- Job: keeps a cylinder's rod eye in the middle of a fork; one sits on each side of the eye.
- Fork: two plates, 70 mm apart inside.
- Rod eye: 50 mm wide, 32 mm outside radius, turns about 44° on the pin.
- Pin: 29.97 mm diameter, runs through fork, spacers and eye.
- The eye needs about 1 mm of free play in all.
- Load: light side forces only; the cylinder's pull goes through the pin.
- Dust and some coolant mist; not greased.
- 120 a year, two per machine.

The gap to fill is (70 − 50 − 1) / 2 = 9.5 mm on each side, and that is the spacer's length. It is faced at both ends, because the two lengths together set the eye's play.

The bore is 30.3 mm, so the spacer slides over the pin by hand during assembly. At 44 mm outside it gives the eye a ring almost 6 mm wide to rub on, and it stays inside the eye's 64 mm round.

Side forces are small, so strength doesn't decide the material. Free-cutting steel turns fast and parts off cleanly from bar. Zinc plating keeps rust off a part that gets no grease. Edges are broken by 0.5 mm.

The part in build123d (millimetres):

```python
"""Eye spacer."""

import math
from build123d import *

EYE_W = 50
CYLINDER_PIN_D = 30
UPPER = 70
SPACER_D = 44


def outline(corners):
    """A polygon; a corner's third number is its radius."""
    area = sum(a[0] * b[1] - a[1] * b[0] for a, b in zip(corners, corners[1:] + corners[:1]))
    with BuildSketch() as shape:
        Polygon(*[c[:2] for c in (corners if area > 0 else corners[::-1])], align=None)
        for corner in corners:
            if len(corner) > 2:
                fillet(shape.vertices().sort_by_distance((*corner[:2], 0))[0], corner[2])
    return shape.sketch


def chamfered(points):
    """A turned outline of (radius, z); a corner's third number is its chamfer."""
    out = []
    for k, point in enumerate(points):
        if len(point) == 2:
            out.append(point)
            continue
        for other in (points[k - 1], points[(k + 1) % len(points)]):
            share = point[2] / math.dist(point[:2], other[:2])
            out.append((point[0] + (other[0] - point[0]) * share, point[1] + (other[1] - point[1]) * share))
    return out


def half_section(points):
    return Plane.XZ * outline(chamfered(points))


def sleeve_profile(od, bore, length, edge=0.5):
    return [(bore / 2, 0, edge), (od / 2, 0, edge), (od / 2, length, edge), (bore / 2, length, edge)]


EYE_SPACER_L = (UPPER - EYE_W - 1) / 2
EYE_SPACER = sleeve_profile(SPACER_D, CYLINDER_PIN_D + 0.3, EYE_SPACER_L)
profile = EYE_SPACER

with BuildPart() as part:
    revolve(half_section(profile), Axis.Z)

result = part.part
```
